This is the fixed upright pivot on which a floor jack's caster swivels, two per jack, so 100,000 a year. The caster's weight load passes round it through a ring of balls. The stem centres the caster, takes side knocks, and keeps it on when the jack is picked up. Heights are from the underside of the ledge above.

- Ledge: 7 mm steel with an 8.3 mm square hole, corners rounded at 1 mm.
- On top of it: washer 1.6 mm, spring washer 2 mm, M8 lock nut 9.2 mm high. The stem must not turn while the nut is tightened, and tightening must not squeeze the balls.
- The caster's race turns round the stem: 14.2 mm bore, from 1.5 to 4.5 mm below.
- Below the race is a 19 mm bore, 3 mm deep, in the caster's fork.
- The wheel's top is 9 mm below.
- Exposed to damp.

The nut has to clamp the stem and leave the caster free. So the shank below the ledge is 14 mm thick, and its shoulder seats on the ledge's underside round the square hole. The shank runs down 4.8 mm and ends in an 18 mm head, which holds the race from below with 0.3 mm of play. However hard the nut is pulled, the balls feel nothing.

The head is 2.5 mm thick and sits clear inside the 19 mm bore, 1.7 mm above the wheel. An 8 mm square neck in the ledge's hole stops the stem from turning. Its corners are cut to 10.6 mm to clear the hole's rounded ones. It is 6 mm high in 7 mm of ledge, so the washer presses on the ledge.

Above that is M8, ending 1.1 mm past the lock nut. The stem is 23MnB4 bolt steel, headed and extruded with its square, thread rolled, then toughened and zinc plated.

The part in FreeCAD (millimetres):

```python
"""Caster stem, upright as fitted. z = 0 is the floor; the ledge's underside, the brief's datum, lies at z = 47."""

import FreeCAD as App
import Part
from FreeCAD import Vector

EASY = 0.3  # on each fit with a sintered or bent piece
NUTS = {12: (18, 10.8), 8: (13, 6.8)}  # ISO 4032: across flats, height
WASHERS = {12: (13, 24, 2.5), 8: (8.4, 16, 1.6)}  # ISO 7089: bore, outside, thickness
SPRING_WASHERS = {12: (12.2, 21.1, 2.5), 8: (8.1, 14.8, 2)}  # DIN 127 B
LEDGE_T = 7
LEDGE_TOP = 54
RACE_T = 3
TRACK_DEEP = 1.25
BALL_D = 4
STEM_D, STEM_HEAD, STEM_SQUARE, STEM_CORNERS = 14, (18, 2.5), 8, 10.6  # the square neck holds the stem against its lock nut


def stack(d):
    """The height of washer, spring washer and nut."""
    return WASHERS[d][2] + SPRING_WASHERS[d][2] + NUTS[d][1]


BALL_Z = LEDGE_TOP - LEDGE_T + TRACK_DEEP - BALL_D / 2
FORK_TOP = BALL_Z - BALL_D / 2 + TRACK_DEEP - RACE_T


def turned(outline):
    """A round piece from its outline of (radius, z)."""
    points = [Vector(r, 0, z) for r, z in outline]
    face = Part.Face(Part.makePolygon(points + points[:1]))
    return face.revolve(Vector(0, 0, 0), Vector(0, 0, 1), 360)


def with_flats(outline, side, low, high):
    """A round piece that is cut down to a square between two heights."""
    core = Part.makeBox(side, side, high - low, Vector(-side / 2, -side / 2, low))
    waste = Part.makeCylinder(max(r for r, _ in outline), high - low, Vector(0, 0, low)).cut(core)
    return turned(outline).cut(waste).removeSplitter()


def threaded_end(d, z):
    return [(d / 2, z - d / 8), (d * 3 / 8, z), (0, z)]


STEM_UNDER, STEM_NECK = FORK_TOP - EASY, (LEDGE_TOP - LEDGE_T, LEDGE_TOP - 1)
STEM_TIP = LEDGE_TOP + stack(8) + 3.5
STEM_OUTLINE = [(0, STEM_UNDER - STEM_HEAD[1]), (STEM_HEAD[0] / 2 - 1, STEM_UNDER - STEM_HEAD[1]), (STEM_HEAD[0] / 2, STEM_UNDER - 1), (STEM_HEAD[0] / 2, STEM_UNDER), (STEM_D / 2, STEM_UNDER),
                (STEM_D / 2, STEM_NECK[0]), (STEM_CORNERS / 2, STEM_NECK[0]), (STEM_CORNERS / 2, STEM_NECK[1]), (4, STEM_NECK[1]), *threaded_end(8, STEM_TIP)]

result = with_flats(STEM_OUTLINE, STEM_SQUARE, *STEM_NECK)
Part.show(result)
```
